At every step of a walking machine, a padded cross bar catches the swinging legs, and this piece ties one end of the bar to an outer thigh. Its three seats lie in one upright plane at 55 degrees to the walking direction: two on the thigh, 52 mm apart one above the other, and one on the bar's end, 78 mm from their line and level with its middle. The bar takes up to 1.1 kN, mostly along the walking direction, shared by two such pieces, and the blow reaches the joints at once, so they must not slip. Eight are needed a year.

Three seats in one plane suggest a flat plate with two legs that meet at a tip. The triangle holds the bar's height with little bending of either leg in the plate's plane.

Half the blow, resolved along the plate, is 0.55 / cos 55° = 1.0 kN. Through the hole in the 20 mm wide tip, 12 × 5 mm of metal remains, which gives about 16 MPa. So 5 mm of 6061-T6 is enough, with legs 14 mm wide.

Friction under a screw could slip in a blow. Each thigh seat therefore gets a round pilot, 7.97 mm across and 2.5 mm high, milled on the plate's back round a 5.5 mm screw hole. The tip has a reamed 8 mm hole for a pilot that continues into the bar. Pilots, holes and outline are cut in one set-up, so their spacing holds. The outer edges are rounded 2 mm.

CAD program (CadQuery, mm):

```python
"""Wishbone, drawn lying flat. The origin is on its back, midway between the thigh seats; +X runs to the bar's end, and Y is upright on the machine."""

import math
import cadquery as cq

CLEAR = {3: 3.4, 4: 4.5, 5: 5.5, 6: 6.6}
SHORT_LEAD_IN = 0.3
CLAMP_DROPS = (60, 112)
WISHBONE_REACH = 78
WISHBONE_THICK = 5
WISHBONE_LEG = 14
WISHBONE_TIP = 10
WISHBONE_CROTCH = 3.5
WISHBONE_ROUND = 2
PILOT_SEAT, PILOT_D, PILOT_LENGTH = 8, 7.97, 2.5  # round the screw at each of the three seats a pilot locates the joint and takes the blow
BAR_DROP = sum(CLAMP_DROPS) / 2

WISHBONE_ENDS = [(0, BAR_DROP - drop) for drop in CLAMP_DROPS]


def wishbone_outline():
    """Two legs that meet in a round tip."""
    spread = WISHBONE_ENDS[0][1]
    length = math.hypot(WISHBONE_REACH, spread)
    angle = math.atan2(spread, WISHBONE_REACH)
    half = WISHBONE_LEG / 2

    def on_leg(back, out, side):
        """The point that far back from the tip's centre along a leg, and that far outward from the leg's middle."""
        x = WISHBONE_REACH - back * math.cos(angle) + out * math.sin(angle)
        y = back * math.sin(angle) + out * math.cos(angle)
        return (x, side * y)

    crotch = (half + WISHBONE_CROTCH) / math.tan(angle)
    neck = math.sqrt((WISHBONE_TIP + WISHBONE_CROTCH) ** 2 - (half + WISHBONE_CROTCH) ** 2)
    share = WISHBONE_TIP / (WISHBONE_TIP + WISHBONE_CROTCH)
    tip = (neck * share, (half + WISHBONE_CROTCH) * share)

    return (
        cq.Workplane("XY")
        .moveTo(*on_leg(crotch, -half, 1))
        .lineTo(*on_leg(length, -half, 1))
        .tangentArcPoint(on_leg(length, half, 1), relative=False)
        .lineTo(*on_leg(neck, half, 1))
        .tangentArcPoint(on_leg(*tip, 1), relative=False)
        .tangentArcPoint(on_leg(*tip, -1), relative=False)
        .tangentArcPoint(on_leg(neck, half, -1), relative=False)
        .lineTo(*on_leg(length, half, -1))
        .tangentArcPoint(on_leg(length, -half, -1), relative=False)
        .lineTo(*on_leg(crotch, -half, -1))
        .tangentArcPoint(on_leg(crotch, -half, 1), relative=False)
        .close()
    )


def make_wishbone():
    wishbone = wishbone_outline().extrude(WISHBONE_THICK).faces(">Z").edges().fillet(WISHBONE_ROUND)
    pilots = cq.Workplane("XY").pushPoints(WISHBONE_ENDS).circle(PILOT_D / 2).extrude(-PILOT_LENGTH)
    return (
        wishbone.union(pilots)
        .faces("<Z")
        .edges()
        .chamfer(SHORT_LEAD_IN)
        .faces(">Z")
        .workplane(origin=(0, 0, WISHBONE_THICK))
        .pushPoints(WISHBONE_ENDS)
        .hole(CLEAR[5])
        .faces(">Z")
        .workplane(origin=(WISHBONE_REACH, 0, WISHBONE_THICK))
        .cskHole(PILOT_SEAT, PILOT_SEAT + 2 * SHORT_LEAD_IN, 90)
    )


result = make_wishbone()
```
